Two of these hold up the front of a toy forklift's cab roof, one on each side, so 40,000 are needed a year. The datum is the corner where the upright's and the roof arm's centre lines cross: a post stands 4 mm ahead with 3.7 mm holes 39 and 51 mm down, a strip lies 4 mm behind with holes 24, 36 and 48 mm down, and a door's three pegs enter the outer face 36, 48 and 60 mm down. Roof strips lie 4 mm above, with holes 1.5 mm ahead and 10.5 and 22.5 mm behind, and 4 mm below, with holes 10.5 and 22.5 mm behind; the strips are 3 mm thick, the roof weighs under 1 N, and pupils press it all together and apart by hand.

The neighbours sit on three different grids, and this piece has to bring them together. It is an angle block, 68 mm down and 32 mm back, 8 mm wide and 7 mm thick, with its own holes every 6 mm.

The pegs toward the post are moved by half a pitch, 3 mm, so that two of them meet its holes. Those on the roof arm are moved forward by 1.5 mm, above and below. The pegs behind the upright stay on the grid for the strip. Pegs are 2.8 mm long and so end inside a 3 mm strip.

The roof hardly loads it, so ABS with pocketed faces is enough. It is moulded with all pegs on the middle parting plane, and as both faces are alike, one mould serves left and right. The hole 36 mm down is 5 mm across: the door's upper peg sits loose there, and the other two hold it.

CAD program (CadQuery, mm):

```python
"""Front pillar, from the corner where the centre lines cross, at the middle of its thickness: X runs down the upright, Y back along the roof arm."""

from math import cos, radians, sin, tan
import cadquery as cq

PITCH = 6
THICK = 7  # of the block
MARGIN = 4  # last hole to edge
HOLE, WAIST = 3.7, 3.61  # a hole's mouths and its middle, to which it narrows by its draft
BIG_HOLE = 5
RING_WALL, RIM, RELIEF, RELIEF_DRAFT = 0.9, 1, 0.6, 2  # rings and rim stand by the relief over the ribs
WEB, RING_FOOT, RIM_FOOT, POCKET_DRAFT = 1.2, 0.95, 1.3, 1  # the pockets between the rings
PEG_LENGTH, LEAD_IN = 2.8, 0.3
PEG_PLAY = 0.25  # across, between a peg's core and its hole: room for the rows of two blocks to shrink unlike
PEG_CRUSH, PEG_GRIP, CRUSH_RIB = 0.03, 1.2, 0.3
ANGLE_LONG, ANGLE_SHORT = 11, 5  # holes in the legs of an angle block
ARM_SHIFT = 1.5  # of the roof arm's pegs, forward to the holes of the roof strips
DRAFT = 0.6
SLOPE = tan(radians(DRAFT))


def turned(*profile):
    """A solid of revolution about Z, from (radius, z) corners."""
    return cq.Workplane("XZ").polyline(profile).close().revolve(360, (0, 0, 0), (0, 1, 0))


def stud(d, length):
    """A round stud along Z with draft and a lead-in; its root lies a little inside the face that it stands on."""
    tip = d / 2 - SLOPE * length
    return turned((0, -0.2), (d / 2, -0.2), (tip, length - LEAD_IN), (tip - LEAD_IN, length), (0, length))


def peg(hole=HOLE, length=PEG_LENGTH, crush=PEG_CRUSH, grip=PEG_GRIP, play=PEG_PLAY):
    """A stud for a hole of that size. It slips in freely, and its three ribs grip only over the last of the way."""
    crest, sunk = (hole + crush) / 2, hole / 2 - LEAD_IN
    rib = (
        cq.Workplane("XZ")
        .polyline([(sunk, -0.2), (crest, -0.2), (crest, grip), (sunk, grip + 1)])
        .close()
        .extrude(CRUSH_RIB / 2, both=True)
    )
    part = stud(hole - play, length)
    for turn in (90, 210, 330):
        part = part.union(rib.rotate((0, 0, 0), (0, 0, 1), turn))
    return part


def pointing(x, y, angle, z=0):
    """A place whose Z axis lies in the XY plane, at that angle from X."""
    return cq.Plane((x, y, z), xDir=(0, 0, 1), normal=(cos(radians(angle)), sin(radians(angle)), 0)).location


def waisted(hole):
    """A block's hole, with draft toward both faces."""
    r, h = hole / 2, THICK / 2
    return turned((0, h), (r, h), (r - (HOLE - WAIST) / 2, 0), (r, -h), (0, -h))


CORNERS = [(-1, -1), (1, -1), (1, 1), (-1, 1)]


def ring(hole):
    """What stands round a hole, through the block's whole thickness."""
    top, h = hole / 2 + RING_WALL, THICK / 2
    foot = top + 2 * RELIEF * tan(radians(RELIEF_DRAFT))
    return turned((0, h), (top, h), (foot, h - 2 * RELIEF), (foot, 2 * RELIEF - h), (top, -h), (0, -h))


def pockets(around):
    """The pocket in each face between four places of the grid; around gives the hole at each of them, or None beyond the rim."""
    floor, beyond = THICK / 2 - RELIEF, 2 * (PITCH - MARGIN + RIM_FOOT)
    sketch = cq.Sketch().rect(PITCH, PITCH)
    for (a, b), hole in zip(CORNERS, around):
        sketch = sketch.push([(a * PITCH / 2, b * PITCH / 2)])
        if hole:
            sketch = sketch.rect(hole + 2 * RING_FOOT, 2 * PITCH, angle=45 * a * b, mode="s")
        else:
            sketch = sketch.rect(beyond, beyond, mode="s")
    return (
        cq.Workplane("XY", origin=(0, 0, -floor))
        .placeSketch(sketch.reset().clean())
        .extrude(floor - WEB / 2, taper=POCKET_DRAFT)
        .mirror("XY", union=True)
    )


def placed(shape, points):
    """Copies of a shape at those points."""
    return cq.Workplane("XY").pushPoints(points).eachpoint(lambda place: shape.val().moved(place))


def block(outline, holes, pegs, big=()):
    """A block: a rim, a ring round each hole, pockets between the rings, and pegs on the parting line. Holes are in pitches."""
    size = {hole: BIG_HOLE if hole in big else HOLE for hole in holes}
    rings = {d: [(i * PITCH, j * PITCH) for i, j in holes if size[i, j] == d] for d in sorted(set(size.values()))}
    between = sorted({(i + a / 2, j + b / 2) for i, j in holes for a, b in CORNERS})
    around = {(i, j): tuple(size.get((i + a / 2, j + b / 2)) for a, b in CORNERS) for i, j in between}

    part = cq.Workplane("XY").polyline(outline).close().extrude(THICK / 2, taper=DRAFT).mirror("XY", union=True)
    one = peg().val()
    part = part.union(cq.Workplane("XY").newObject([one.moved(pointing(*p)) for p in pegs]))
    relief = (
        cq.Workplane("XY", origin=(0, 0, -THICK / 2))
        .polyline(outline)
        .close()
        .offset2D(-RIM, "intersection")
        .extrude(RELIEF, taper=RELIEF_DRAFT)
        .mirror("XY", union=True)
    )
    part = part.cut(relief)
    for d, points in rings.items():
        part = part.union(placed(ring(d), points), clean=False)
    for d, points in rings.items():
        part = part.cut(placed(waisted(d), points), clean=False)
    hollows = [
        pockets(near).val().moved(cq.Location((i * PITCH, j * PITCH, 0)))
        for (i, j), near in around.items()
        if near.count(None) < 3
    ]
    return part.cut(cq.Workplane("XY").newObject(hollows), clean=False)


back = PITCH / 2  # shifts the pegs toward the post, down the upright
arm = ARM_SHIFT

x1, y1 = (ANGLE_LONG - 1) * PITCH + MARGIN, (ANGLE_SHORT - 1) * PITCH + MARGIN
outline = [(-MARGIN, -MARGIN), (x1, -MARGIN), (x1, MARGIN), (MARGIN, MARGIN), (MARGIN, y1), (-MARGIN, y1)]
holes = [(i, 0) for i in range(ANGLE_LONG)] + [(0, j) for j in range(1, ANGLE_SHORT)]
pegs = [(x1, 0, 0), (0, y1, 90)]
pegs += [(i * PITCH + back, -MARGIN, -90) for i in range(0, ANGLE_LONG - bool(back), 2)] + [(i * PITCH, MARGIN, 90) for i in range(2, ANGLE_LONG, 2)]
pegs += [(-MARGIN, j * PITCH - arm, 180) for j in range(0, ANGLE_SHORT, 2)] + [(MARGIN, j * PITCH - arm, 0) for j in range(2, ANGLE_SHORT, 2)]

result = block(outline, holes, pegs, [(6, 0), (0, 2)])
```
